- Job: guides a 450 kg truck battery as it is rolled sideways into its bay, and keeps its tray from lifting. One piece is to serve three places.
- Datum: inner face of the bay's front wall (y = 0) and the tray's underside (z = 0).
- Bay: the rear wall's face is at y = 287. Both walls are 1,040 mm long, but the rear one is only two uprights, 115 mm wide, at its ends.
- Battery: 966 long, 262 wide, 650 high, centred between the walls.
- Places: one on each wall at z = 30; one on the front wall above the tray's edge, which begins at y = 12.5.
- The battery's lid begins at y = 34.5 and must lift off freely.
- The battery may arrive several millimetres askew, from either side.
- Up to 10 mm beyond each end of the walls is free.
- Indoors, dry. 180 a year.

The bay leaves 287 − 262 = 25 mm beside the battery. A bar 10 mm thick on each wall takes 20 of that, so the battery runs with 2.5 mm on each side.

The same bar, turned flat, gives the hold-down. It is 25 mm wide, so it covers the tray's edge by 12.5 mm and still stops 9.5 mm short of the lid.

I saw it from 10 x 25 flat bar in S235, which welds to either wall. It is 1,030 mm long at mid-thickness, so on the rear side it reaches across both uprights.

Both ends are cut at 60° from square. Each makes a ramp, which leads in a skewed battery from either side. The long face goes against the wall, or upward on the hold-down. There are no holes, and both ends are alike, so either end can go to the left.

Left whole, these ends make the long face 1,047 mm long, and each runs out in a sharp 30° point that stands 3.7 mm past the wall, where it can cut a hand or a passer-by. So I cut the points off square at 1,040 mm, flush with the ends of the walls. That leaves a blunt edge 2 mm thick and a ramp 14 mm long and 8 mm high. With the 2.5 mm of play, it still leads in a battery that arrives 10 mm aside.

The part in build123d (millimetres):

```python
"""Battery guide, drawn about its own middle, with its length along z. Its long face, at x = -5, lies on the wall, or upward on the hold-down; the mitred ends lead the battery in."""

import math
from build123d import *

BAY_BAR = (10, 25)
BAY_BAR_L = 1030
BAY_BAR_MITRE = 60
BAY_WALL_L = 1040  # the mitres' sharp points are cut off flush with the walls' ends
SIDES = (1, -1)


def tan(angle):
    return math.tan(math.radians(angle))


def outline(points, mode=Mode.ADD):
    area = sum(a[0] * b[1] - a[1] * b[0] for a, b in zip(points, [*points[1:], points[0]]))
    Polygon(*(points if area > 0 else points[::-1]), align=None, mode=mode)


thickness, width = BAY_BAR
with BuildPart() as bar:
    with BuildSketch(Plane.XZ):
        outline([(x, end * (BAY_BAR_L / 2 - x * tan(BAY_BAR_MITRE))) for end in SIDES for x in (end * thickness / 2, -end * thickness / 2)])
        Rectangle(thickness, BAY_WALL_L, mode=Mode.INTERSECT)
    extrude(amount=width / 2, both=True)

result = bar.part
```
